- Purpose: join a threaded tooling sleeve to the front of an air cylinder, in line with its rod.
- Datum: the cylinder's front face, 45 mm square.
- Cylinder side: a 34 mm mouth, with a retaining ring whose face lies 1.6 mm below the datum. Four M6 threads sit on a 34 mm square.
- Tool side: the sleeve has an M35 x 1 thread, 14 mm long, and its mounting face is 37 mm ahead of the datum. It is changed at every job.
- Long M6 screws pass from the front into the cylinder and may also clamp a plate.
- A 16 mm rod moves through the middle and needs free room.
- Neighbouring units stand at 45.3 mm centres.
- Load: 804 N along the axis.
- 6,000 a year, indoor workshop use.

The sleeve's fine thread is worked at every job change, so the block is C45 steel, nickel plated. Aluminium threads would wear sooner.

It is 45 mm square to match the cylinder and 37 mm long to put the sleeve's face in place. A pilot of 33.92 mm enters the 34 mm mouth and centres the block. It is 1.3 mm long and stops 0.3 mm short of the retaining ring.

The M35 x 1 thread runs 14 mm deep into a 35.4 mm relief, where the threading tool can stop. Behind it the bore is 34 mm, then narrows to 30 mm inside the pilot, which leaves the pilot a wall of about 2 mm. The rod has 7 mm of room all round there.

Four 6.6 mm holes clear the screws and leave 3 mm of steel to the relief.

The blank is faced and drilled on the mill. Pilot, bore and thread are then turned, and the sides ground.

The part in CadQuery (millimetres):

```python
"""Adapter block."""

import math
import cadquery as cq

EDGE = 0.3  # lead-in and edge break
HOLE_PITCH = 34
CLIP_BORE = 34
BLOCK, BLOCK_L, BLOCK_HOLE = 45, 37, 6.6
BLOCK_THREAD, BLOCK_PITCH, BLOCK_THREAD_L = 35, 1, 14  # M35 x 1
BLOCK_RELIEF_D, BLOCK_RELIEF = 35.4, 2
BLOCK_BORE = BLOCK_THREAD - BLOCK_PITCH
PILOT_D, PILOT_L = CLIP_BORE - 0.08, 1.3  # centres the block in the tube's mouth, short of the retaining ring
PILOT_BORE, PILOT_WEB = 30, 3
CORNERS = [(sx * HOLE_PITCH / 2, sy * HOLE_PITCH / 2) for sx, sy in ((1, 1), (-1, 1), (-1, -1), (1, -1))]


def half_section(points):
    """A half section through (diameter, height) points, to revolve."""
    return cq.Workplane("XZ").polyline([(d / 2, z) for d, z in points]).close()


def band(d0, d1, z0, z1):
    """The section of a ring or a groove."""
    return half_section([(d0, z0), (d1, z0), (d1, z1), (d0, z1)])


BLOCK_MOUTH = [(BLOCK_THREAD + 2 * EDGE, BLOCK_L), (BLOCK_BORE, BLOCK_L - EDGE - BLOCK_PITCH / 2)]
BLOCK_STEP = [(BLOCK_BORE, PILOT_WEB + (BLOCK_BORE - PILOT_BORE) / 2), (PILOT_BORE, PILOT_WEB)]
PILOT_OUTLINE = [(PILOT_D - 2 * EDGE, -PILOT_L), (PILOT_D, EDGE - PILOT_L), (PILOT_D, 0)]
PILOT_MOUTH = [(PILOT_BORE + 2 * EDGE, -PILOT_L), (PILOT_BORE, EDGE - PILOT_L)]
THREAD_END, THREAD_ROOT = BLOCK_L - BLOCK_THREAD_L - BLOCK_PITCH / 2, BLOCK_PITCH / 8


def thread_turn():
    """One turn of the groove of the block's 60 degree thread, which lies open to view."""
    inner = BLOCK_BORE - 0.2
    flank = (BLOCK_THREAD - inner) / 2 * math.tan(math.radians(30)) + THREAD_ROOT / 2
    helix = cq.Wire.makeHelix(BLOCK_PITCH, BLOCK_PITCH, BLOCK_THREAD / 2)
    return half_section(
        [(inner, -flank), (BLOCK_THREAD, -THREAD_ROOT / 2), (BLOCK_THREAD, THREAD_ROOT / 2), (inner, flank)]
    ).sweep(helix, isFrenet=True)


relief, turn = BLOCK_L - BLOCK_THREAD_L, thread_turn()
block = (
    cq.Workplane("XY")
    .box(BLOCK, BLOCK, BLOCK_L, centered=(True, True, False))
    .edges()
    .chamfer(EDGE)
    .union(half_section([(0, -PILOT_L), *PILOT_OUTLINE, (0, 0)]).revolve())
    .cut(half_section([(0, BLOCK_L), *BLOCK_MOUTH, *BLOCK_STEP, *reversed(PILOT_MOUTH), (0, -PILOT_L)]).revolve())
    .cut(band(0, BLOCK_RELIEF_D, relief - BLOCK_RELIEF, relief).revolve())
)
for k in range(BLOCK_THREAD_L // BLOCK_PITCH + 1):
    block = block.cut(turn.translate((0, 0, THREAD_END + k * BLOCK_PITCH)))
for face in (cq.Workplane("XY", origin=(0, 0, BLOCK_L)), cq.Workplane("YX")):
    block = block.copyWorkplane(face).pushPoints(CORNERS).cskHole(BLOCK_HOLE, BLOCK_HOLE + 2 * EDGE, 90)

result = block
```
